This part locks a spring-opened nail nipper shut. Its hinge is a 3 mm pin, the datum; with the tool shut, a 3 mm catch pin in the other handle lies at (0, 26.4), and −x points to the jaws. Both handles have slots 2.4 mm wide, and a spring washer takes 0.5 mm of the hinge slot. That slot has a floor at x = −1.5, outboard of y = −3.2, which can stop the latch upright. The catch handle's back is at y = 30.7 over the catch pin and about 32 at x = −4. The spring parts the pins with about 5 N, and a squeeze brings them up to 0.87 mm closer. The thumb must be able to swing the part forward some 70°, to lie against its own handle, whose inner face is at y = −3 where x = −16. It is steam sterilised; 5,000 a year.

A flat hook suits two narrow slots. I cut it by laser from 2 mm sheet of 420 stainless, harden it, and grind it to 1.9 mm, which with the washer fills the hinge slot.

The hook's undercut slopes 20°, so the spring draws the pin in rather than letting it slide off. The nose reaches about 0.5 mm below the pin's top, less than the 0.87 mm that a squeeze gives, so the pin can be freed. The top slopes at 32°: if the handles are shut with the latch standing, the pin pushes it aside.

A heel beside the eye meets the slot's floor and stops the latch upright. The front edge curves out to a thumb spur, which comes to rest against the handle when folded. The eye has a 3.1 mm radius round a 3.05 mm bore, free on its pin. Corners are rounded, mostly 0.5 mm.

CAD program (FreeCAD, mm):

```python
"""Latch."""

import math

import FreeCAD as App
import Part
from FreeCAD import Vector

PIN_D = 3
EYE = Vector(100, 13.2)  # latch pin and catch pin from the handles' pivot: 100 behind it, 13.2 to either side; only y is used here
LATCH_T = 1.9
LATCH_HEEL = [(-1.5, -4.5), (0.5, -4.1)]  # from the latch pin: the heel that stops the latch upright
LATCH_EYE_R, LATCH_R = 3.1, 0.5
LATCH_BORE = PIN_D + 0.05  # free on its rivet, even if that swells
LATCH_FRONT = [(-2.8, 0), (-4.4, 7.6), (-7.8, 14.3)]  # up to the thumb spur
LATCH_NECK = (-4.4, 20)
LATCH_REAR = [(1.8, 23.5), (0.4, 14), (2.4, 0)]
HOOK_ANGLE, LEAD_IN = 20, 32  # the undercut draws the catch pin in; the sloping top lets it push an upright latch aside
HOOK_BACK, HOOK_NOSE, HOOK_T = -2.6, 1.5, 0.7  # ends of the undercut from where the pin bears, and height of the nose
HOOK_R, LEAD_L, LATCH_TOP_R = 0.3, 6.7, 1.2


def polar(radius, angle):
    return Vector(radius * math.cos(math.radians(angle)), radius * math.sin(math.radians(angle)), 0)


def is_at(edge, *points):
    return any((edge.CenterOfMass - point).Length < 0.01 for point in points)


def upright_edges(shape):
    return [e for e in shape.Edges if abs(e.tangentAt(e.FirstParameter).z) > 0.999]


bearing = Vector(0, 2 * EYE.y, 0) + polar(PIN_D / 2, 90 - HOOK_ANGLE)
throat, nose = (bearing + polar(along, -HOOK_ANGLE) for along in (HOOK_BACK, HOOK_NOSE))
brow = nose + Vector(0, HOOK_T, 0)
top = brow - polar(LEAD_L, -LEAD_IN)
neck = Vector(*LATCH_NECK, 0)

front = [Vector(*point, 0) for point in LATCH_FRONT]
rear = [Vector(*point, 0) for point in LATCH_REAR]

# middle of the arc that leaves the neck tangentially and ends at the thumb spur
down = (neck - top).normalize()
chord = front[2] - neck
chord_dir = Vector(chord).normalize()
bend = neck + (down + chord_dir) * (chord.Length / (2 * (1 + down.dot(chord_dir))))

outline = Part.Wire([
    Part.LineSegment(top, neck).toShape(),
    Part.Arc(neck, bend, front[2]).toShape(),
    Part.Arc(front[2], front[1], front[0]).toShape(),
    Part.LineSegment(front[0], rear[2]).toShape(),
    Part.Arc(rear[2], rear[1], rear[0]).toShape(),
    *Part.makePolygon([rear[0], Vector(throat.x, rear[0].y, 0), throat, nose, brow, top]).Edges,
])
latch = Part.Face(outline).extrude(Vector(0, 0, LATCH_T))

# the seam of the eye is turned into the latch
eye = Part.makeCylinder(LATCH_EYE_R, LATCH_T)
eye.rotate(Vector(0, 0, 0), Vector(0, 0, 1), 90)

# the rear flank of the heel aims at the rim of the eye and ends halfway, inside the eye
heel_start = Vector(LATCH_HEEL[0][0], 0, 0)
heel_corners = [Vector(*point, 0) for point in LATCH_HEEL]
heel_end = (heel_corners[1] + polar(LATCH_EYE_R, -15)) * 0.5
heel = Part.Face(Part.makePolygon([heel_start, *heel_corners, heel_end, heel_start])).extrude(Vector(0, 0, LATCH_T))

latch = latch.fuse(eye).fuse(heel).removeSplitter()
latch.translate(Vector(0, 0, -LATCH_T / 2))

# the neck runs smoothly into the thumb spur and needs no fillet
latch = latch.makeFillet(LATCH_R, [e for e in upright_edges(latch) if not is_at(e, neck, top, brow, nose)])
latch = latch.makeFillet(HOOK_R, [e for e in upright_edges(latch) if is_at(e, brow, nose)])
latch = latch.makeFillet(LATCH_TOP_R, [e for e in upright_edges(latch) if is_at(e, top)])

result = latch.cut(Part.makeCylinder(LATCH_BORE / 2, LATCH_T, Vector(0, 0, -LATCH_T / 2)))
Part.show(result)
```
